- Carries a small magnet ring on the tail of a motor shaft, so that fixed sensors can read the rotor's position. It turns at up to 3000 rpm.
- Datum: the hub's end nearer the motor, z = 0, on the shaft axis.
- Shaft tail: 9.97 mm across, ends at z = 5, with an M4 thread in its end. A slot 2.05 mm wide runs back from the end to z = 0; its floor is 3.2 mm from the axis.
- Magnet ring: bore 20 mm, outside 26 mm, from z = 1 to 7. A notch in its bore, 2.1 mm wide, reaches 11.7 mm from the axis and up to z = 3.6.
- Slot and notch must line up by themselves at assembly.
- Room: z = -2.5 to 10.5, screw head included; a circuit board with a 27 mm bore surrounds the first 1.6 mm.
- 20,000 a year.

One feature should set the angle of shaft and ring together, or their errors need adjusting by hand. I drill and ream one 2 mm radial hole at z = 2.3 for a pressed 2 x 8 mm pin. Its inner end enters the shaft's slot and its outer end the ring's notch. The play in both adds up to about ±0.6 degrees.

The hub is a cap, turned from free-cutting brass bar. Its 10 mm bore slides on the tail with 0.03 mm play and has a 0.4 mm lead-in. The 2 mm end wall bears on the shaft's end, and an M4 button-head screw through a 4.5 mm hole clamps it there.

The outside is 19.9 mm, which leaves room for glue in the ring's bore. A 23 mm flange, 1 mm thick, seats the ring and clears the board's bore by 2 mm all round. The wall between bore and ring is 5 mm thick, enough to grip the pin.

CAD program (build123d, mm):

```python
"""Sensing hub. A cap on the shaft's tail, clocked by its pin and held on by its screw."""

from build123d import *

tie_hole_d = 4.5
lead_in = 0.4
tail_d = 10
ring_bore = 20
ring_high = 6
ring_play = 0.1
hub_flange_d = 23
hub_flange_t = 1
hub_wall = 2
hub_high = ring_high + hub_flange_t
hub_pin_d = 2
hub_pin_z = 2.3


def round_body(points, rounds=()):
    """A body of revolution through (r, z) points; rounds: (index of a point, radius)."""
    with BuildPart() as body:
        with BuildSketch(Plane.XZ) as section:
            Polygon(*points, align=None)
            for k, radius in rounds:
                fillet(section.vertices().sort_by_distance((*points[k], 0))[0], radius)
        revolve(axis=Axis.Z)
    return body.part


def hub_profile():
    """(r, z) along the hub's outside, from the flange to the screw's seat."""
    seat = (ring_bore - ring_play) / 2
    return [(hub_flange_d / 2, 0), (hub_flange_d / 2, hub_flange_t), (seat, hub_flange_t), (seat, hub_high - lead_in), (seat - lead_in, hub_high)]


floor = hub_high - hub_wall
with BuildPart() as hub:
    add(round_body([*hub_profile(), (tie_hole_d / 2, hub_high), (tie_hole_d / 2, floor), (tail_d / 2, floor), (tail_d / 2, lead_in), (tail_d / 2 + lead_in, 0)]))
    with BuildSketch(Plane.YZ):
        with Locations((0, hub_pin_z)):
            Circle(hub_pin_d / 2)
    extrude(amount=ring_bore, mode=Mode.SUBTRACT)

result = hub.part
```
